This is the sliding contact of a motor-driven variable transformer. It moves across bare copper turns and picks off a voltage.

- The turns lie 1° apart, at 1.16 V each, on a flat track of radii 82 to 116.5 mm. The contact bridges neighbouring turns as it moves, so it must be less than two turns thick everywhere, yet touch the next turn before it leaves the last.
- Current: up to 10.9 A, continuously.
- A spring presses it on the track with 4.9 N when new, and 3.1 N after 2.5 mm of wear. Its contact must not change as it wears.
- It is held against a flat metal web that spans heights of 14 to 26 mm above the track, under a flat roof at 26 mm. Two M3 screws pass through it, 16 mm apart, at a height of 20 mm.
- It is a wearing part, changed on site with a screwdriver.
- 9,000 a year for new cabinets, besides spares.

The thickness comes first. The blade stands radially and is 33 mm wide, so its inner end runs at radius 82.75 mm, where two turns measure 2.89 mm. I make it 2.8 mm thick. At its outer end one turn is 2.02 mm, so the blade still reaches the next turn in time.

The width of 33 mm uses the track and leaves 0.75 mm at each edge. The contact is then 33 x 2.8 = 92 mm², and carries 10.9/0.92 = 11.8 A/cm². The spring presses it with 5.3 N/cm² when new and 3.4 N/cm² when worn.

Both faces are parallel over the full 26 mm of height, so wear changes neither area nor thickness. The upper 12 mm lies along the web, and 14 mm stands free. Two 3.4 mm holes pass the screws.

Electrographite slides on copper without lubricant, and its resistance limits the current between bridged turns. A plain blade can be sawn from strip and drilled in a jig, which also keeps spares simple.

The model, in OpenSCAD:

```openscad
// Carbon brush. A parallel blade, which spans two turns however far it is worn.

$fn = 96;

CLEAR_3 = 3.4;
BRUSH_W = 33;
BRUSH_T = 2.8;
BRUSH_H = 26;
BRUSH_SCREW_X = 8;
BRUSH_SCREW_Z = 20;
SIDES = [-1, 1];
eps = 0.01;

module brush_holes() {
    for (s = SIDES)
        translate([s * BRUSH_SCREW_X, 0, BRUSH_SCREW_Z])
            rotate([90, 0, 0])
                cylinder(h = BRUSH_T + 2 * eps, d = CLEAR_3, center = true);
}

module brush() {
    difference() {
        translate([-BRUSH_W / 2, -BRUSH_T / 2, 0])
            cube([BRUSH_W, BRUSH_T, BRUSH_H]);
        brush_holes();
    }
}

brush();
```
